The magnetic core of a small two-phase stepper motor is a stack 14 mm long, 20 mm square outside. You design one sheet of it.

From the motor's axis:
- Rotor: 11.00 across, 50 teeth, air gap 0.06. A full step is 1.8 degrees.
- Eight coils. Each, with its insulation, takes 1.5 mm on either side of its pole and fits between radii 6.2 and 8.8. The winding needle comes through the bore.
- Four M2 screws on a 15.4 square run through the stack.
- End caps centre in the finished bore. The front one has four holes, 1.1 across and 0.5 deep, at (8.7, 5.6) and each quarter turn from there; the first sheet's pegs enter them.

The stack must hold together before winding, and differences in sheet thickness may not tilt it. The motor steps up to 4,000 times a second at 0.5 A. We need about 40,000 sheets a year.

At 4,000 steps a second eddy currents matter, so the core is thin: 0.35 mm M270-35A, 40 sheets to 14 mm. That quantity pays for a progressive die.

Eight poles of 1.6 mm carry five teeth each at the rotor's 7.2 degree pitch. Poles 45 degrees apart are 6.25 pitches apart, and that quarter pitch gives the 1.8 degree step. Tooth gaps are 0.36 wide and 0.3 deep. Between shoes, 1.2 mm stays open for the needle.

The yoke is 1.2 thick at the flats and 0.85 at the small rolling mark. The mark lies behind a pole's middle, where half a pole's flux passes, which needs 0.8. With both phases on, like poles lie in pairs, and between unlike ones the yoke carries up to a whole pole's flux. There its 1.2 runs a third denser than the pole's 1.6: the poles may carry 1.1 T before the yoke reaches 1.5 T, near this steel's knee.

Four half-sheared pegs, 1.01 across, press into 1.00 pits of the next sheet. Each sheet lies a quarter turn on from the last, so thickness errors cancel. The bore is stamped small and honed to 11.12 through the finished pack.

The part in CadQuery (millimetres):

```python
"""Stator lamination."""

import math
import cadquery as cq

CLEARANCE = {2: 2.2, 2.5: 2.7}
MOTOR_W, CORNER, CORNER_R = 20, 1.6, 1
TIE_SQUARE = 15.4
TIE_THREAD = 2
SHEET_T = 0.35
MARK_D = 0.7
PEG_D, PEG_H, PEG_FIT, STATOR_PEG = 1, 0.2, 0.01, (8.7, 5.6)  # half-sheared, each tight in the pit of the next sheet
POLES, POLE_TEETH, POLE_W, SHOE_BACK, YOKE_FLATS, YOKE_R = 8, 5, 1.6, 6.2, 17.6, 1.5
ROTOR_D = 11
AIR_GAP = 0.06
ROTOR_TEETH = 50
TOOTH_GAP = 0.36
TOOTH_DEPTH = 0.3
QUADRANTS = [(1, 1), (-1, 1), (-1, -1), (1, -1)]
TIE_SPOTS = [(a * TIE_SQUARE / 2, b * TIE_SQUARE / 2) for a, b in QUADRANTS]
PEG_X, PEG_Y = STATOR_PEG
STATOR_PEGS = [(PEG_X, PEG_Y), (-PEG_Y, PEG_X), (-PEG_X, -PEG_Y), (PEG_Y, -PEG_X)]
STATOR_BORE_D = ROTOR_D + 2 * AIR_GAP
TOOTH_ANGLE = 360 / ROTOR_TEETH


def motor_outline():
    return (
        cq.Workplane("XY")
        .rect(MOTOR_W, MOTOR_W)
        .extrude(SHEET_T)
        .edges("|Z")
        .chamfer(CORNER)
        .edges("|Z")
        .fillet(CORNER_R)
    )


def octagon(flats, corner_r):
    return (
        cq.Workplane("XY")
        .polygon(POLES, flats / math.cos(math.pi / POLES))
        .extrude(SHEET_T)
        .edges("|Z")
        .fillet(corner_r)
        .rotate((0, 0, 0), (0, 0, 1), 180 / POLES)
    )


def stator_slots():
    """The room between the poles, open toward the middle."""
    flank = (POLE_TEETH * TOOTH_ANGLE - math.degrees(2 * TOOTH_GAP / STATOR_BORE_D)) / 2
    half_shoe = SHOE_BACK * math.tan(math.radians(flank))
    shoe = (
        cq.Workplane("XY")
        .polyline([(0, 0), (SHOE_BACK, -half_shoe), (SHOE_BACK, half_shoe)])
        .close()
        .extrude(SHEET_T)
    )
    pole = (
        cq.Workplane("XY")
        .box(MOTOR_W / 2, POLE_W, SHEET_T, centered=(False, True, False))
        .union(shoe)
    )
    slots = octagon(YOKE_FLATS, YOKE_R)
    for k in range(POLES):
        slots = slots.cut(pole.rotate((0, 0, 0), (0, 0, 1), k * 360 / POLES))
    return slots


def stator_bore():
    bore = cq.Workplane("XY").circle(STATOR_BORE_D / 2).extrude(SHEET_T)
    gaps = POLE_TEETH - 1
    for pole in range(POLES):
        first = pole * 360 / POLES - TOOTH_ANGLE * (gaps - 1) / 2
        bore = bore.union(
            cq.Workplane("XY")
            .polarArray(STATOR_BORE_D / 2, first, TOOTH_ANGLE, gaps, fill=False)
            .slot2D(2 * TOOTH_DEPTH, TOOTH_GAP)
            .extrude(SHEET_T)
        )
    return bore


def stator_outline():
    # marks the rolling direction
    mark = cq.Workplane("XY").center(MOTOR_W / 2, 0).circle(MARK_D / 2).extrude(SHEET_T)
    return motor_outline().cut(mark)


def interlock(sheet, spots):
    """Pegs under a sheet, and the pits that they leave in its top."""
    pegs = cq.Workplane("XY").pushPoints(spots).circle((PEG_D + PEG_FIT) / 2).extrude(-PEG_H)
    pits = (
        cq.Workplane("XY", origin=(0, 0, SHEET_T))
        .pushPoints(spots)
        .circle(PEG_D / 2)
        .extrude(-PEG_H)
    )
    return sheet.union(pegs).cut(pits)


ties = (
    cq.Workplane("XY")
    .pushPoints(TIE_SPOTS)
    .circle(CLEARANCE[TIE_THREAD] / 2)
    .extrude(SHEET_T)
)
sheet = stator_outline().cut(stator_slots()).cut(stator_bore()).cut(ties)

result = interlock(sheet, STATOR_PEGS)
```
